This is the fixed frame of a pneumatic pallet lift; 400 a year. Datum: the lift axis, with z = 0 at the undersides of the two bars it hangs from.

- Bars: 25 mm wide, at x = ±117.5, each with M8 threads at y = ±20 and a 6 mm dowel at y = 0.
- Guide: 20 mm columns at (82.1, −22) and (−82.1, 22), in pressed bronze bushes, 24 mm outside, 25 long, with 28 × 2 flanges. Play is up to 0.018 mm, yet the table may move only 0.05 mm at z = 164.5.
- Cylinder, from below: front face at z = 26, 35 mm collar, four M6 on a 38 mm square, 754 N downward.
- The lowered table's underside is at z = 76; leave 25 mm for fingers. A yoke rises to z = −181.
- M8 guard fixings at x = ±106, an M5 bonding stud, and an M4 thread for cable clips.

The guide sets the height. Play at z = 164.5 grows by 1 + 2h / span, so bushes spanning 156 mm, with the upper flange at z = 50, give 0.018 × 2.47 = 0.044 mm. That flange also stays 26 mm under the table.

Two tall sleeves on a thin deck would waste most of a solid block, so the body is sand-cast in A356, with 1° of draft and one core for the room under the deck. It parts level with the bar seats. Each sleeve is bored from both ends and reamed through in one clamping to 24 N6, so its bushes lie in line. The wall is about 4.7 mm at the upper end and 5.5 mm at the lower.

The deck rises into a 15 mm bridge over the cylinder's milled seat, and the cylinder's screws go in from above. The flanges under the bars are 10 mm thick, with shoulders that square the bars. Guard and stud holes are blind, so no screw can reach a column.

The model, in build123d:

```python
"""Base body."""

import functools
import math
from build123d import *

LEAD_IN = 0.5  # chamfer at the mouth of a bore or seat
PITCH = {4: 0.7, 5: 0.8, 6: 1, 8: 1.25}  # ISO metric coarse
CLEARANCE = {5: 5.5, 6: 6.6, 8: 9}  # ISO 273 medium
DRILL_POINT = 118
COLUMN_SPAN, COLUMN_SKEW = 170, -15
COLUMN_X = COLUMN_SPAN / 2 * math.cos(math.radians(COLUMN_SKEW))
COLUMN_Y = COLUMN_SPAN / 2 * math.sin(math.radians(COLUMN_SKEW))
COLUMNS = [(COLUMN_X, COLUMN_Y), (-COLUMN_X, -COLUMN_Y)]
BUSH_OD = 24
BUSH_TIGHT = 0.02  # its seat is 24 N6, which closes every bush under size; once pressed in, each pair is sized in line with a mandrel, which alone sets the bore
BUSH_SEAT = BUSH_OD - BUSH_TIGHT
BAR_SPAN = 235
BAR_W = 25
BAR_SCREW = 8
BAR_SCREW_Y = 20
DOWEL_D = 6
DOWEL_TIGHT = 0.03
DRAFT, CAST_FILLET, CAST_EDGE, STOCK = 1, 3, 2, 2
BODY_L, BODY_W, FLANGE_T = 260, 80, 10
PIER_X = (BAR_SPAN - BAR_W) / 2 - 0.1  # shoulder that squares each bar
DECK_TOP, ARCH_TOP, ARCH_W, ARCH_R = 31, 17, 150, 5
SEAT_Z, SEAT_W, SEAT_L, SEAT_R, CHANNEL_W = 26, 56, 62, 10, 64  # the cylinder's milled seat, in a cast channel under the deck
BRIDGE_TOP, BRIDGE_W = 41, 76  # the deck rises over that channel
SLEEVE_D, SLEEVE_L = 36, 104  # diameter at its lower end
PAD_X, PAD_Y, PAD_R = 24, (-8.5, 16.5), 3  # flat for the guard, from the sleeve's axis
CHEEK_L = 11  # flat on the sleeve's outer side, in line with the flange; it has the sleeve's draft
TOE_D, TOE_ANGLE = 35, 35  # both flats run out in a cone at the sleeve's lower end
RIB_T, RIB_REACH, RIB_BOTTOM, RIB_KNEE, RIB_SLOPE, RIB_R, RIB_EDGE, RIB_TOE = 9, 31.5, -84, -64, 20, 10, 1.5, -100
BOSS_D, BOSS_TOP = 34, 48  # with its bush's flange it stays 26 under the lowered plate; ISO 13854 asks 25 for a finger
GUSSET_T, GUSSET_REACH, GUSSET_H = 7, 30, 15
SPOT_D, SPOT_DEPTH = 15, 1.5  # spot faces for screw heads
CYLINDER_CBORE = 11
CYLINDER_CBORE_DEPTH = 6
GUARD_SCREW = 8
GUARD_X, GUARD_Y, GUARD_Z, GUARD_SPOT = 106, -12, -61, 16
GUARD_THREAD, GUARD_DEPTH = 10.3, 12.2  # blind, clear of the column's bore
STUD = 5
STUD_X = 76
STUD_Y = -46
STUD_Z = 5
STUD_PAD, STUD_THREAD, STUD_DEPTH = 13, 9, 10.5  # a cast pad keeps its hole blind, clear of the column's bore
TIE_SQUARE, TIE_THREAD = 38, 6
TIES = [(i * TIE_SQUARE / 2, j * TIE_SQUARE / 2) for i in (-1, 1) for j in (-1, 1)]
PILOT_D = 35
CLIP_AT = (54, 33)
CLIP_SCREW = 4
CLIP_THREAD, CLIP_DEPTH = 8, 9.5
UP = (Align.CENTER, Align.CENTER, Align.MIN)
DOWN = (Align.CENTER, Align.CENTER, Align.MAX)
SLOPE = math.tan(math.radians(DRAFT))


def half_section(*points):
    """A turned piece's section, as (radius, z)."""
    with BuildSketch(Plane.XZ) as section:
        Polygon(*points, align=None)
    return section.sketch


def rounded_outline(corners):
    """A flat outline through (x, y, corner radius)."""
    with BuildSketch() as outline:
        Polygon(*[(x, y) for x, y, _ in corners], align=None)
        for x, y, radius in corners:
            if radius:
                fillet(outline.vertices().sort_by_distance((x, y, 0))[0], radius)
    return outline.sketch


def tangent_angle(x, y, r, big_r):
    """Direction, in radians, of the radii that end on the line that touches a circle of big_r at the origin and one of r at (x, y), on their left."""
    return math.atan2(y, x) + math.acos((big_r - r) / math.hypot(x, y))


def bore(d, depth, lead=LEAD_IN):
    """Cutter for a hole down from z = 0 with a lead-in."""
    r = d / 2
    with BuildPart() as cutter:
        revolve(half_section((0, 0), (r + lead, 0), (r, -lead), (r, -depth), (0, -depth)), Axis.Z)
    return cutter.part


def drilled(d, depth):
    """Cutter for a blind hole down from z = 0 that ends in the drill's point."""
    point = d / 2 / math.tan(math.radians(DRILL_POINT / 2))
    with BuildPart() as cutter:
        revolve(half_section((0, 0), (d / 2, 0), (d / 2, -depth), (0, -depth - point)), Axis.Z)
    return cutter.part


def tapped(d, thread, depth):
    """Cutter for a blind tapped hole down from z = 0."""
    with BuildPart() as cutter:
        add(drilled(d - PITCH[d], depth))
        Cylinder(d / 2, thread, align=DOWN)
    return cutter.part


def facing(point, way):
    """A place whose z points along way."""
    return Location(Plane(origin=point, z_dir=way))


def flipped(x, y, z):
    """A place whose z points down."""
    return Location((x, y, z), (180, 0, 0))


def sleeve_outline():
    """The +x sleeve at the parting, about its own axis: a round, drawn out to its cheek and to the guard's flat."""
    grown = SLEEVE_L * SLOPE
    big_r, r = SLEEVE_D / 2 + grown, PAD_R + grown
    x, low, high = PAD_X - PAD_R, PAD_Y[0] + PAD_R, PAD_Y[1] - PAD_R
    cheek = (CHEEK_L, r - big_r)
    a, b, down = tangent_angle(x, high, r, big_r), math.atan2(cheek[0] - x, low - cheek[1]), -math.pi / 2
    on = lambda cx, cy, radius, turn: (cx + radius * math.cos(turn), cy + radius * math.sin(turn))
    with BuildSketch() as outline:
        with BuildLine():
            ThreePointArc(on(0, 0, big_r, a), (-big_r, 0), (0, -big_r))
            Line((0, -big_r), on(*cheek, r, down))
            ThreePointArc(on(*cheek, r, down), on(*cheek, r, (down + b) / 2), on(*cheek, r, b))
            Line(on(*cheek, r, b), on(x, low, r, b))
            ThreePointArc(on(x, low, r, b), on(x, low, r, b / 2), (x + r, low))
            Line((x + r, low), (x + r, high))
            ThreePointArc((x + r, high), on(x, high, r, a / 2), on(x, high, r, a))
            Line(on(x, high, r, a), on(0, 0, big_r, a))
        make_face()
    return outline.sketch


def drafted(sketch, above, below):
    """A sketch on the parting, drawn up and down with draft."""
    with BuildPart() as shape:
        extrude(sketch, amount=below, taper=DRAFT)
        mirror(about=Plane.XY, mode=Mode.REPLACE)
        if above:
            extrude(sketch, amount=above, taper=DRAFT)
    return shape.part


def sleeve_casting():
    """The +x sleeve with its rib, below the parting, about its own axis."""
    root = RIB_REACH - RIB_KNEE * math.tan(math.radians(RIB_SLOPE))
    inside, outside, rise = SLEEVE_D / 2 - CAST_FILLET, SLEEVE_D / 2 + CAST_FILLET, math.tan(math.radians(TOE_ANGLE))
    side = rounded_outline([(0, 0, 0), (0, RIB_TOE, 0), (inside, RIB_TOE, 0), (outside, RIB_BOTTOM, RIB_R), (RIB_REACH, RIB_BOTTOM, 0), (RIB_REACH + (RIB_KNEE - RIB_BOTTOM) * SLOPE, RIB_KNEE, RIB_R), (root, 0, 0)])
    width = RIB_T - 2 * RIB_BOTTOM * SLOPE
    with BuildSketch() as plan:
        add(sleeve_outline())
        Rectangle(width, 2 * root, align=(Align.CENTER, Align.MIN))
        fillet([v for v in plan.vertices() if abs(abs(v.X) - width / 2) < 0.01 and v.Y < root], CAST_EDGE)
    with BuildPart() as sleeve:
        extrude(Plane.YZ * side, amount=RIB_T, both=True)
        add(drafted(plan.sketch, 0, SLEEVE_L), mode=Mode.INTERSECT)
        fillet([e for e in sleeve.edges() if e.center().Y > RIB_REACH - 1 and abs(e.center().X) > 1 and RIB_BOTTOM < e.center().Z < -1], RIB_EDGE)
        add(drafted(sleeve_outline(), 0, SLEEVE_L + STOCK))
        end = -SLEEVE_L - 2 * STOCK
        revolve(half_section((TOE_D / 2 - 2 * STOCK / rise, end), (SLEEVE_D, end), (SLEEVE_D, (SLEEVE_D - TOE_D / 2) * rise - SLEEVE_L)), Axis.Z, mode=Mode.SUBTRACT)
    return sleeve.part


def sleeve_root():
    """The +x sleeve with the fillet that it has under the flange."""
    with BuildPart() as root:
        add(sleeve_casting())
        Cylinder(BODY_W, FLANGE_T, align=DOWN)
        corner = root.edges().filter_by_position(Axis.Z, -FLANGE_T - 0.01, 0.01 - FLANGE_T).filter_by(Plane.XY)
        fillet([e for e in corner if e.length < math.pi * BODY_W], CAST_FILLET)
    return root.part


def boss_casting():
    """The +x guide boss with its two gussets, standing on z = 0."""
    high = BOSS_TOP + STOCK - DECK_TOP
    root, crest = GUSSET_T / 2, GUSSET_T / 2 - 2 * GUSSET_H * SLOPE
    flank = [(GUSSET_T, -1, 0), (GUSSET_T, 0, 0), (root, 0, CAST_EDGE), (crest, GUSSET_H, 0)]
    section = rounded_outline(flank + [(-y, z, r) for y, z, r in reversed(flank)])
    with BuildPart() as gusset:
        revolve(half_section((0, 0), (GUSSET_REACH, 0), (BOSS_D / 2 - 1, GUSSET_H), (0, GUSSET_H)), Axis.Z)
        extrude(Plane.YZ * section, amount=GUSSET_REACH + 1, dir=(1, 0, 0), mode=Mode.INTERSECT)
    with BuildPart() as boss:
        Cone(BOSS_D / 2, BOSS_D / 2 - high * SLOPE, high, align=UP)
        Cylinder(BOSS_D / 2 + CAST_EDGE + 0.1, 1, align=DOWN)
        fillet(boss.edges().filter_by(GeomType.CIRCLE).filter_by(lambda e: abs(e.radius - BOSS_D / 2) < 0.01), CAST_EDGE)
        with Locations(Rot(Z=90), Rot(Z=180 + COLUMN_SKEW)):
            add(gusset.part)
    return boss.part


def sleeve_neck():
    """The fillet that joins the +x sleeve to the deck's underside, about the sleeve's axis."""
    r = SLEEVE_D / 2 + (SLEEVE_L - ARCH_TOP) * SLOPE
    top, wide, low = ARCH_TOP + 1, r + 2 * CAST_FILLET, ARCH_TOP - 2 * CAST_FILLET
    with BuildPart() as neck:
        revolve(Plane.XZ * rounded_outline([(0, low, 0), (r - LEAD_IN, low, 0), (r, ARCH_TOP, CAST_FILLET), (wide, ARCH_TOP, 0), (wide, top, 0), (0, top, 0)]), Axis.Z)
    return neck.part


def through_profile(half, length):
    """A profile along y, from its +x half as (x, z, corner radius)."""
    with BuildPart() as profile:
        extrude(Plane.XZ * rounded_outline(half + [(-x, z, r) for x, z, r in reversed(half)]), amount=length / 2, both=True)
    return profile.part


def arch_room(depth):
    """The room under the deck, between the piers, with the channel for the cylinder."""
    low, high, roof = ARCH_W / 2 + depth * SLOPE, ARCH_W / 2 - ARCH_TOP * SLOPE, SEAT_Z - STOCK
    channel = [(CHANNEL_W / 2 + (roof - ARCH_TOP) * 2 * SLOPE, ARCH_TOP, CAST_FILLET), (CHANNEL_W / 2, roof, CAST_FILLET)]
    return through_profile([(low, -depth, 0), (high, ARCH_TOP, ARCH_R), *channel], 2 * BODY_W)


def above_deck():
    """The room over the deck and its bridge."""
    toe = BRIDGE_W / 2 + BRIDGE_TOP - DECK_TOP
    return through_profile([(BRIDGE_W / 2, BRIDGE_TOP, ARCH_R), (toe, DECK_TOP, ARCH_R), (BODY_L, DECK_TOP, 0), (BODY_L, BOSS_TOP, 0)], 2 * BODY_W)


def stud_pad():
    """It stands out of the +x sleeve, across the parting."""
    face, root = STUD_Y - STOCK, COLUMN_Y - BUSH_OD / 2
    left, right = STUD_X - STUD_PAD / 2, STUD_X + STUD_PAD / 2
    cheek = COLUMN_Y - SLEEVE_D / 2 - SLEEVE_L * SLOPE
    plan = rounded_outline([(left, root, 0), (left, face, CAST_EDGE), (right, face, CAST_EDGE), (right, cheek - 1, CAST_FILLET), (right + 2 * CAST_FILLET, cheek + 1, 0), (right, root, 0)])
    return drafted(plan, STUD_PAD / 2 + STUD_Z, STUD_PAD / 2 - STUD_Z)


@functools.cache
def body_casting():
    """The body as it leaves the sand, with stock on the faces that are milled."""
    with BuildSketch() as flange:
        RectangleRounded(BODY_L, BODY_W, CAST_EDGE)
    with BuildSketch() as deck:
        Rectangle(2 * (PIER_X + STOCK), BODY_W)
    with BuildPart() as necks:
        with PolarLocations(0, 2), Locations(COLUMNS[0]):
            add(sleeve_neck())
        extrude(deck.sketch, amount=DECK_TOP, taper=DRAFT, mode=Mode.INTERSECT)
    below = FLANGE_T + 2 * CAST_FILLET
    with BuildPart() as casting:
        with PolarLocations(0, 2), Locations(COLUMNS[0]):
            add(sleeve_root())
        add(drafted(flange.sketch, 0, below), mode=Mode.INTERSECT)
        add(drafted(flange.sketch, STOCK, FLANGE_T))
        extrude(deck.sketch, amount=BRIDGE_TOP + 1, taper=DRAFT)
        add(above_deck(), mode=Mode.SUBTRACT)
        fillet([e for e in casting.edges().filter_by(Axis.Y) if abs(e.center().Z - STOCK) < 0.01 and abs(e.center().X) < PIER_X + 2 * STOCK], CAST_FILLET)
        add(arch_room(below), mode=Mode.SUBTRACT)
        with PolarLocations(0, 2), Locations(COLUMNS[0]):
            add(sleeve_casting())
            add(drafted(sleeve_outline(), DECK_TOP, 1))
        add(necks.part)
        with PolarLocations(0, 2), Locations((*COLUMNS[0], DECK_TOP)):
            add(boss_casting())
        add(stud_pad())
    return casting.part


with BuildPart() as body:
    add(body_casting())
    # Milled faces: bar seats with their shoulders, both ends of the sleeves, the cylinder's seat
    with PolarLocations(0, 2), Locations((PIER_X, 0, 0)):
        Box(BODY_L, 2 * BODY_W, BOSS_TOP, align=(Align.MIN, Align.CENTER, Align.MIN), mode=Mode.SUBTRACT)
    with Locations((0, 0, BOSS_TOP), flipped(0, 0, -SLEEVE_L)):
        Box(BODY_L, 2 * BODY_W, 2 * STOCK, align=UP, mode=Mode.SUBTRACT)
    with BuildSketch(Plane.XY.offset(SEAT_Z)):
        RectangleRounded(SEAT_W, SEAT_L, SEAT_R)
    extrude(amount=-2 * STOCK, mode=Mode.SUBTRACT)
    # One bore through each sleeve, 24 N6, holds its two bushes in line; the seat for the cylinder's collar is 35 H11
    with Locations(*COLUMNS), Locations((0, 0, BOSS_TOP), flipped(0, 0, -SLEEVE_L)):
        add(bore(BUSH_SEAT, SLEEVE_L), mode=Mode.SUBTRACT)
    with Locations(flipped(0, 0, SEAT_Z)):
        add(bore(PILOT_D, DECK_TOP), mode=Mode.SUBTRACT)
    with Locations(*[(x, y, BRIDGE_TOP) for x, y in TIES]):
        CounterBoreHole(CLEARANCE[TIE_THREAD] / 2, CYLINDER_CBORE / 2, CYLINDER_CBORE_DEPTH, DECK_TOP)
    with Locations(flipped(*CLIP_AT, ARCH_TOP)):
        add(tapped(CLIP_SCREW, CLIP_THREAD, CLIP_DEPTH), mode=Mode.SUBTRACT)
    # A dowel and two screws for each bar
    with GridLocations(BAR_SPAN, 0, 2, 1):
        add(bore(DOWEL_D - DOWEL_TIGHT, FLANGE_T), mode=Mode.SUBTRACT)
    with GridLocations(BAR_SPAN, 2 * BAR_SCREW_Y, 2, 2), Locations(flipped(0, 0, -FLANGE_T)):
        CounterBoreHole(CLEARANCE[BAR_SCREW] / 2, SPOT_D / 2, SPOT_DEPTH, FLANGE_T)
    # Guard screws and bonding stud
    with PolarLocations(0, 2), Locations(facing((GUARD_X, GUARD_Y, GUARD_Z), (1, 0, 0))):
        Cylinder(GUARD_SPOT / 2, STOCK, align=UP, mode=Mode.SUBTRACT)
        add(tapped(GUARD_SCREW, GUARD_THREAD, GUARD_DEPTH), mode=Mode.SUBTRACT)
    with Locations(facing((STUD_X, STUD_Y, STUD_Z), (0, -1, 0))):
        Cylinder(STUD_PAD, 2 * STOCK, align=UP, mode=Mode.SUBTRACT)
        add(tapped(STUD, STUD_THREAD, STUD_DEPTH), mode=Mode.SUBTRACT)

result = body.part
```
